Design an underwater vehicle's main plate, which ties two side frames together; 12 a year. Origin: the vertical thruster's axis; x aft, y to starboard, in mm.

- Frames: inner faces at y ±380; M6 screws at x ±512.5, ±307.5 and 102.5.
- Vertical thruster: its 190 nozzle stands above the plate, lower edge level with the plate's top; its motor, 76 across, and its water go through the plate; M8 at (125, 0) and (195, 0).
- Stern thrusters: M8 at (248, ±290) and (205, ±322).
- Bow thrusters: M8 at (-456, ±140) and (-499, ±108), through a camera base on top.
- Camera: swings through y ±52, from bow to x -255; its base has M6 at (-230, ±45).
- Floats, lying flat on top: M10 at (-330, ±270), (10, ±270), (290, ±315) and (440, ±315). The stern float's open well, x 240 to 495, must drain.
- Termination can, 96 across, underneath: M6 at (585 ±30, 0) and (585, ±30).
- Screw heads to clear: the camera's tilt unit has three, 13.6 across, under the camera base at (-467, -82), (-423, -82) and (-423, -110); the can's lid has four, 7 across, at (585 ±30.4, ±30.4).
- Leads: those of the camera, its lamps and its tilt unit go through the plate at (-160, ±80). Cable clips underneath: M5 threads at (10, -218), (10, 192), (40, -298), (40, 272), (-275, ±81) and (-375, ±81).

Each thruster pushes with 226 N, the level ones 155 below the plate. Sea water; weight matters in water and, since the vehicle is hoisted aboard, in air.

Weight in water decides the material: polypropylene floats. I rout the plate from 20 mm sheet, which needs no tool at 12 a year. A level thruster bends its mounting with 226 x 0.155 = 35 N m, and the vertical one, 160 from the middle of its screws, with 226 x 0.16 = 36 N m, so the strips that carry the pylons keep their thickness. The vertical one's narrows to 20 between two pockets of 50 x 100. Alone, it would bear 36,000 / (20 x 20² / 6) = 27 MPa there, and polypropylene yields at about 30. The aluminium pylon under it takes most of that, but these two pockets save only 0.12 kg, so they should be left out. Elsewhere fourteen pockets, 14 deep, leave a 6 mm floor, each with an 8 mm drain. They take 2.5 kg off what the hoist lifts, but in water they cost 0.3 kg of lift, because the plastic floats.

The hole under the nozzle is 196, 3 mm wider all round, so that its edge stays out of the water's way. The camera slot is 116 wide and open at the bow, and a rounded tab at the stern carries the can. Two windows of 110 x 190 drain the float's well. Stern and vertical pylon screws sit in 5 mm deep recesses, so the floats lie flat.

The frame screws enter the edges and meet barrel nuts in blind pockets, 20 mm in, because a thread in the plastic's edge would wear. The end holes are widened for hollow dowels that locate the frames.

The part in build123d (millimetres):

```python
"""Deck."""

import math
from build123d import *

UP = (0, 0, 1)
DOWN = (0, 0, -1)
AFT = (1, 0, 0)
STARBOARD = (0, 1, 0)
PORT = (0, -1, 0)
SIDES = (-1, 1)  # port, starboard
UNDER = (Align.CENTER, Align.CENTER, Align.MAX)


def at(origin, z=UP, x=None):
    """A place with its z axis, which points out of a hole and along a screw toward its head."""
    return Plane(origin, x_dir=x, z_dir=z).location


def polar(r, angle, *z):
    return (r * math.cos(math.radians(angle)), r * math.sin(math.radians(angle)), *z)


def ring_of(count, r, z, out=UP, first=0):
    return [at(polar(r, first + 360 * k / count, z), out) for k in range(count)]


CLEAR = {2.5: 2.9, 3: 3.4, 4: 4.5, 5: 5.5, 6: 6.6, 8: 9, 10: 11, 20: 21}
LENGTH = 1067
WIDTH = 800
PLATE = 20
END = LENGTH / 2
INSIDE = WIDTH / 2 - PLATE
DECK_Z = 505
PANEL_Z = 12
DECK_TOP, PANEL_TOP = DECK_Z + PLATE, PANEL_Z + PLATE
DECK_BOLT_X = (-512.5, -307.5, 102.5, 307.5, 512.5)
BARREL_D, BARREL_L, BARREL_IN, BARREL_DRILL = 10, 14, 20, 36  # slotted barrel nuts, pressed into blind pockets
DOWEL_D = 8
DOWEL_IN = 12
BARREL_DEPTH = (PLATE + BARREL_L) / 2
PP_PRESS = 0.1
DECK_BAYS, BAY_DEPTH, BAY_DRAIN = ((-280, -190, 130, 330), (-170, -80, 130, 330), (80, 170, 130, 330), (120, 170, 10, 110), (190, 280, 27, 240), (320, 410, 240, 330), (430, 480, 27, 280)), 14, 8
CAMERA_SLOT_Y, CAMERA_SLOT_X, HEAVE_HOLE = 58, -250, 196
TILT_HEAD_ROOM, LID_HEAD_ROOM = 16, 10  # the deck clears the heads of the tilt unit's and the termination lid's screws
FLOAT_Y = INSIDE - 5
LOBE_W = 210
LOBE_Y = FLOAT_Y - LOBE_W / 2
DRAIN_X = (300, 410)
DRAIN_Y = (27, 217)
LOBE_BOLT_X = (-330, 10)
STERN_BOLT_X = (290, 440)
STERN_BOLT_Y = 315
VECTOR_ANGLE, THRUSTER_X, THRUSTER_Y, THRUSTER_Z, HEAVE_Z = 36, 352, 215, 350, 585
CLAMP_Z = -105
CLAMP_L = 50
PYLON_RAKE = 50
PYLON_H = DECK_Z - THRUSTER_Z
HEAVE_FOOT_Y, DECK_POCKET, DECK_POCKET_D = (125, 195), 5, 19
THRUSTERS = [
    *[Pos(end * THRUSTER_X, side * THRUSTER_Y, THRUSTER_Z) * Rot(0, 0, -end * side * VECTOR_ANGLE) * at((0, 0, 0), AFT, STARBOARD) for end in (-1, 1) for side in SIDES],
    at((0, 0, HEAVE_Z), UP, PORT),
]
PYLON_BOLTS = [at((0, PYLON_H, -PYLON_RAKE + z), STARBOARD) for z in (-27, 27)]
HEAVE_BOLTS = [at((0, y, CLAMP_L / 2)) for y in HEAVE_FOOT_Y]
COMPENSATOR = at((350, -330, PANEL_TOP + PYLON_H), AFT, PORT)  # an oil compensator on another plate; it makes no hole here
TILT_X, TILT_Z = -445, 610
YOKE_HALF = 60
BED_T = 20
BED_AFT = -210
BED_BRIDGE_X = (CAMERA_SLOT_X + BED_AFT) / 2
TILT = at((TILT_X, -YOKE_HALF - 2, TILT_Z), PORT, AFT)
CASE_BASE = DECK_TOP + BED_T - TILT_Z
CASE_BOLTS = [at((x, CASE_BASE, z), PORT) for x, z in ((-22, 20), (22, 20), (22, 48))]
DECK_WAYS = [(-160, side * 80) for side in SIDES]
CLIP_REACH = 13
BOW_LOOP = (10, 205)
STERN_LOOP = (40, 285)
BOW_RUN_X = (-275, -375)
BOW_RUN_Y = (-68, 94)
CLIPS = [at((x, y, DECK_Z), DOWN, PORT) for x, y in (*[(x, side * y) for x, y in (BOW_LOOP, STERN_LOOP) for side in SIDES], *[(x, y) for x in BOW_RUN_X for y in BOW_RUN_Y])]
CLIP_BOLTS = [c * Pos(CLIP_REACH, 0, 0) for c in CLIPS]
TERM_D = 96
TERM_LID = 12
TERMINATION = Pos(585, 0, DECK_Z - TERM_LID)
TERM_BOLT_R = 43
TERM_BOLTS = ring_of(4, TERM_BOLT_R, TERM_LID, first=45)
TERM_HANGERS = ring_of(4, 30, TERM_LID)


def edge_bolts(xs, z=PLATE / 2, y=INSIDE):
    return [at((x, side * y, z), (0, side, 0)) for side in SIDES for x in xs]


def barrel_holes(xs):
    return [Pos(x, side * (INSIDE - BARREL_IN), PLATE) for side in SIDES for x in xs]


def from_top(places):
    """The same holes, entered from the top of a plate that lies on z = 0."""
    return [Pos(p.position.X, p.position.Y, PLATE) for p in places]


def ends(xs):
    return sorted({xs[0], xs[-1]})


CLAMPS = [*[t * Pos(0, 0, CLAMP_Z) for t in THRUSTERS], COMPENSATOR]
BED_PYLON_BOLTS = from_top([c * b for c in CLAMPS[:2] for b in PYLON_BOLTS])
DECK_PYLON_BOLTS = from_top([*[c * b for c in CLAMPS[2:4] for b in PYLON_BOLTS], *[CLAMPS[4] * b for b in HEAVE_BOLTS]])
BED_TILT_BOLTS = from_top([TILT * b for b in CASE_BOLTS])
BED_BRIDGE_BOLTS = [Pos(BED_BRIDGE_X, side * 45, BED_T) for side in SIDES]
DECK_FLOAT_BOLTS = [Pos(x, side * y, PLATE) for side in SIDES for xs, y in ((LOBE_BOLT_X, LOBE_Y), (STERN_BOLT_X, STERN_BOLT_Y)) for x in xs]
DECK_CLIP_BOLTS, BAY_DRAINS = from_top(CLIP_BOLTS), [Pos(x0 + 12, side * (y0 + 12), PLATE - BAY_DEPTH) for x0, _, y0, _ in DECK_BAYS for side in SIDES]
DECK_TERM_BOLTS, DECK_LID_BOLTS = (from_top([TERMINATION * b for b in bolts]) for bolts in (TERM_HANGERS, TERM_BOLTS))


def outline(*corners, plane=Plane.XY):
    """A closed sketch through corners (x, y). A third number rounds that corner or, if negative, chamfers it."""
    area = sum(a[0] * b[1] - a[1] * b[0] for a, b in zip(corners, corners[1:] + corners[:1]))
    with BuildSketch(plane) as s:
        Polygon(*[c[:2] for c in corners[::1 if area > 0 else -1]], align=None)
        for x, y, size in (c for c in corners if len(c) > 2 and c[2]):
            corner = s.vertices().sort_by_distance((x, y))[0]
            fillet(corner, size) if size > 0 else chamfer(corner, -size)
    return s.sketch


def window(x0, x1, y0, y1, *radii):
    return outline(*[(*c, r) for c, r in zip(((x0, y0), (x1, y0), (x1, y1), (x0, y1)), radii * 4)])


def holes(places, d, depth):
    with Locations(*places):
        Cylinder(d / 2, depth, align=UNDER, mode=Mode.SUBTRACT)


def barrel_nut_holes(xs):
    holes(barrel_holes(xs), BARREL_D - PP_PRESS, BARREL_DEPTH)
    holes(edge_bolts(xs), CLEAR[6], BARREL_DRILL)
    holes(edge_bolts(ends(xs)), DOWEL_D - PP_PRESS, DOWEL_IN)


def both_sides(*windows):
    return [window(x0, x1, side * y0, side * y1, 12) for x0, x1, y0, y1 in windows for side in SIDES]


tab_x, tab_r = TERMINATION.position.X, TERM_D / 2 + 6
half = ((CAMERA_SLOT_X, CAMERA_SLOT_Y, 20), (-END, CAMERA_SLOT_Y, 10), (-END, INSIDE), (END, INSIDE), (END, tab_r, 12), (tab_x + tab_r, tab_r, tab_r - 10))
with BuildPart() as p:
    extrude(outline(*half, *[(x, -y, *r) for x, y, *r in reversed(half)]), PLATE)
    holes([Pos(0, 0, PLATE)], HEAVE_HOLE, PLATE)
    holes([Pos(x, y, PLATE) for x, y in DECK_WAYS], 32, PLATE)
    for side in SIDES:
        extrude(window(*DRAIN_X, *[side * y for y in DRAIN_Y], 8), PLATE, mode=Mode.SUBTRACT)
    for bay in both_sides(*DECK_BAYS):
        extrude(Pos(0, 0, PLATE) * bay, -BAY_DEPTH, mode=Mode.SUBTRACT)
    holes(BAY_DRAINS, BAY_DRAIN, PLATE - BAY_DEPTH)
    holes(DECK_PYLON_BOLTS, DECK_POCKET_D, DECK_POCKET)
    holes(DECK_PYLON_BOLTS + BED_PYLON_BOLTS, CLEAR[8], PLATE)
    holes(BED_BRIDGE_BOLTS + DECK_TERM_BOLTS, CLEAR[6], PLATE)
    holes(BED_TILT_BOLTS, TILT_HEAD_ROOM, PLATE)
    holes(DECK_LID_BOLTS, LID_HEAD_ROOM, PLATE)
    holes(DECK_CLIP_BOLTS, 5, PLATE)
    holes(DECK_FLOAT_BOLTS, CLEAR[10], PLATE)
    barrel_nut_holes(DECK_BOLT_X)

result = p.part
```
